Design the small gear that links two stages of a servo's gear train. 20,000 are needed each year.

- It turns on a fixed, hardened 2.0 mm shaft, between a post's top face (height 0) and a bush's face at 5.35 mm.
- It drives a wheel with 36 teeth, module 0.4, 20°, shift −0.35, on an axis 9.6 mm away. That wheel's teeth lie from 2.05 to 5.05 mm.
- A larger wheel drives it and must be fixed to it. That wheel's hub plate lies from 0.1 to 1.65 mm, and its hole will be cut to suit this gear.
- Torque is 0.17 N·m at stall and a third of that in lasting use, in both directions, at up to 1,112 rpm.
- It runs in grease inside a closed case.

Centres of 9.6 mm at module 0.4 leave 12 teeth for this gear. A plain 12-tooth gear would be undercut, so it is shifted by +0.35, more than the 0.30 that avoids this.

It is turned and reamed from 7075-T6, hobbed from end to end and hard anodised. The tooth force is 0.17 / 0.0024 = 71 N on a 3.0 mm face, light enough for this alloy.

For the larger wheel, the teeth are turned down to 5.0 mm across over the lowest 1.6 mm. The shortened teeth serve as splines, and the step above them stops the wheel. Twelve flanks share the torque at about 10 MPa, so the joint doesn't rely on friction.

The length is 5.1 mm, which leaves 0.25 mm of end play. The bore is reamed to 2.04 mm because the anodising closes it slightly; it still runs freely on the shaft.

The model, in build123d:

```python
"""Second pinion."""

import math
from collections import namedtuple
from build123d import *

Gear = namedtuple("Gear", "module teeth shift backlash angle", defaults=[20])
SHIFT = 0.35
SECOND_WHEEL = Gear(0.3, 50, -SHIFT, 0.07)
SECOND_PINION = Gear(0.4, 12, SHIFT, 0.05)


def tip_d(gear):
    return gear.module * (gear.teeth + 2 + 2 * gear.shift)


def root_d(gear):
    return gear.module * (gear.teeth - 2.5 + 2 * gear.shift)


Compound_gear = namedtuple("Compound_gear", "pinion wheel z length stub_d stub bore hole wheel_z face")
SECOND = Compound_gear(SECOND_PINION, SECOND_WHEEL, 27.3, 5.1, 5.0, (0, 1.6), 2.04, 4.2, 23.65, 1.5)
BREAK = 0.1


def level(z):
    return Plane.XY.offset(z)


def polar(radius, degrees):
    return radius * math.cos(math.radians(degrees)), radius * math.sin(math.radians(degrees))


def half_section(points):
    """A closed run of (radius, z), to be revolved about Z."""
    with BuildSketch(Plane.XZ) as section:
        with BuildLine():
            Polyline(*points, close=True)
        make_face()
    return section.sketch


def half_tooth(gear, radius):
    """Half the angle that a tooth spans at this radius, in degrees."""
    angle = math.radians(gear.angle)
    pitch_r = gear.module * gear.teeth / 2
    base_r = pitch_r * math.cos(angle)
    thickness = gear.module * (math.pi / 2 + 2 * gear.shift * math.tan(angle)) - gear.backlash
    roll = math.acos(min(1, base_r / radius))
    return math.degrees(thickness / (2 * pitch_r) + math.tan(angle) - angle - math.tan(roll) + roll)


def teeth(gear, z=0):
    """An involute gear's outline, with a tooth on +X."""
    root, tip, step = root_d(gear) / 2, tip_d(gear) / 2, 360 / gear.teeth
    start = max(root, gear.module * gear.teeth / 2 * math.cos(math.radians(gear.angle)))
    flank = [(r, half_tooth(gear, r)) for r in (start, (start + tip) / 2, tip)]
    foot = flank[0][1]
    with BuildSketch(level(z)) as plan:
        with BuildLine():
            for middle in (k * step for k in range(gear.teeth)):
                for side in (-1, 1):
                    ThreePointArc(*[polar(r, middle + side * half) for r, half in flank])
                    if start > root:
                        Line(polar(root, middle + side * foot), polar(start, middle + side * foot))
                ThreePointArc(*[polar(tip, middle + side * flank[-1][1]) for side in (-1, 0, 1)])
                ThreePointArc(*[polar(root, middle + turn) for turn in (foot, step / 2, step - foot)])
        make_face()
    return plan.sketch


def pinion_profile(compound):
    """The turned blank of a pinion, as (radius, z) from its underside up."""
    tip, stub, length = tip_d(compound.pinion) / 2, compound.stub_d / 2, compound.length
    if compound.stub[0] == 0:
        return [(stub - BREAK, 0), (stub, BREAK), (stub, compound.stub[1]), (tip, compound.stub[1]), (tip, length - BREAK), (tip - BREAK, length)]
    return [(tip - BREAK, 0), (tip, BREAK), (tip, compound.stub[0]), (stub, compound.stub[0]), (stub, length - BREAK), (stub - BREAK, length)]


compound = SECOND

with BuildPart() as pinion:
    extrude(teeth(compound.pinion), amount=compound.length)
    clear = [(r + BREAK * (r == tip_d(compound.pinion) / 2), z) for r, z in pinion_profile(compound)]
    revolve(half_section([(compound.bore / 2, 0), *clear, (compound.bore / 2, compound.length)]), Axis.Z, mode=Mode.INTERSECT)

result = pinion.part
```
